A hand-operated vacuum valve sits between the two arms of a lifter's handle. On each side a pipe carries it and leads the air to an elbow in the arm. Design that pipe; we need 300 a year.

Datum is the valve's end face, which has a G1/2 internal thread 14.5 mm deep. The elbow's mouth lies 63.25 mm away on the same axis. Its socket is 22 mm in diameter for the first 12 mm, then 18 for another 10, and then narrows to 12. A radial M5 set screw enters the socket 69.25 mm from the datum. The elbow must stand upright in its arm, wherever the pipe's thread happens to tighten.

The vacuum reaches 85 kPa below atmosphere. The hose beyond the elbow has a bore of 7 mm. Shifting the valve's sleeve takes an estimated 30 N along the axis. Water and slurry are inside and out.

One end has to be screwed tight and the other must fit at any angle, so I thread the first and plug the second.

The G1/2 end is 12 mm long, the last 4 of them a relief, so that the 26 mm body seats on the valve. A parallel thread and a bare metal seat don't hold a vacuum by themselves, so the thread is screwed in with sealant. Two flats, 24 mm across, take a spanner. The body ends 0.5 mm short of the elbow, as room for tolerances.

The plug has two steps. A stub of 21.9 mm bears in the socket, and a nose of 17.9 carries a 14 x 2 O-ring. Its groove is 14.8 mm at the root, which squeezes the ring by a fifth. A neck in the stub, 20 mm in diameter and 6 wide, takes the set screw's tip at any angle.

The bore is 12 mm for most of the length, then 8. Under the O-ring's groove 12 would leave a wall of 1.4 mm; 8 leaves 3.4 and is still wider than the hose. Aluminium 6061 is light and turns well, and anodising protects it from the wet.

The part in build123d (millimetres):

```python
"""Valve pipe. G1/2 into the slide valve at z = 0. The other end plugs into its elbow at any angle: the stub bears, the O-ring on the nose seals"""

from build123d import *

ARM_X = 165
DUCT_X = 23.25
VALVE_L = 100
PIPE_D = 26
PIPE_BORE = 8
PIPE_THREAD = 12
PIPE_RELIEF_D, PIPE_RELIEF_W, PIPE_FLATS, PIPE_FLATS_L, VALVE_BORE, PIPE_STEP = 18.2, 4, 24, 10, 12, 55
ELBOW_T = 13
ELBOW_BOSS_L = 22
ELBOW_X = ARM_X - DUCT_X
ELBOW_MOUTH = -ELBOW_T / 2 - ELBOW_BOSS_L
STUB_D, STUB_L, NOSE_D, NOSE_L, STUB_PLAY, STUB_FLOAT = 22, 12, 18, 10, 0.1, 0.5  # the pipe's plug end
NECK_D = 20
NECK_W = 6
GLAND_D = 14.8
GLAND_W = 2.6
PIPE_L = ELBOW_X + ELBOW_MOUTH - STUB_FLOAT - VALVE_L / 2
NECK_Z, GLAND_Z, PIPE_END = PIPE_L + STUB_FLOAT + STUB_L / 2, PIPE_L + STUB_L + NOSE_L / 2, PIPE_L + STUB_L + NOSE_L
G12 = (20.96, 1.814)
DRILL_POINT = 0.3
STANDING = (Align.CENTER, Align.CENTER, Align.MIN)


def square_to(start, end):
    return Plane(start, z_dir=Vector(end) - Vector(start)), (Vector(end) - Vector(start)).length


def boss(d, start, end, mode=Mode.ADD):
    """A round feature between two points."""
    plane, length = square_to(start, end)
    with Locations(plane):
        Cylinder(d / 2, length, align=STANDING, mode=mode)


def bore(d, start, end):
    boss(d, start, end, Mode.SUBTRACT)


def turn(*profile, mode=Mode.ADD):
    """Revolves a profile of (radius, z) about z."""
    with BuildSketch(Plane.XZ) as section:
        Polygon(*profile, align=None)
    revolve(section.sketch, Axis.Z, mode=mode)


def groove(inside, outside, z0, z1):
    turn((inside / 2, z0), (outside / 2, z0), (outside / 2, z1), (inside / 2, z1), mode=Mode.SUBTRACT)


def drilled(d, start, end):
    """A blind hole with the drill's point beyond its end."""
    plane, length = square_to(start, end)
    bore(d, start, end)
    with Locations(plane.offset(length)):
        Cone(d / 2, 0, DRILL_POINT * d, align=STANDING, mode=Mode.SUBTRACT)


steps = ((G12[0], -PIPE_THREAD), (PIPE_D, PIPE_L), (STUB_D - STUB_PLAY, PIPE_L + STUB_L), (NOSE_D - STUB_PLAY, PIPE_END))
with BuildPart() as part:
    for d, z in steps:
        boss(d, (0, 0, 0), (0, 0, z))
    ends = part.edges().filter_by(GeomType.CIRCLE).sort_by(Axis.Z)
    chamfer([ends[0], ends[-1]], 1.2)
    groove(PIPE_RELIEF_D, 2 * PIPE_D, -PIPE_RELIEF_W, 0)
    for d, z, width in ((NECK_D, NECK_Z, NECK_W), (GLAND_D, GLAND_Z, GLAND_W)):
        groove(d, 2 * PIPE_D, z - width / 2, z + width / 2)
    with GridLocations(PIPE_FLATS + PIPE_D, 0, 2, 1):
        Box(PIPE_D, PIPE_D, PIPE_FLATS_L, align=STANDING, mode=Mode.SUBTRACT)
    drilled(VALVE_BORE, (0, 0, -PIPE_THREAD), (0, 0, PIPE_STEP))
    Hole(PIPE_BORE / 2)

result = part.part
```
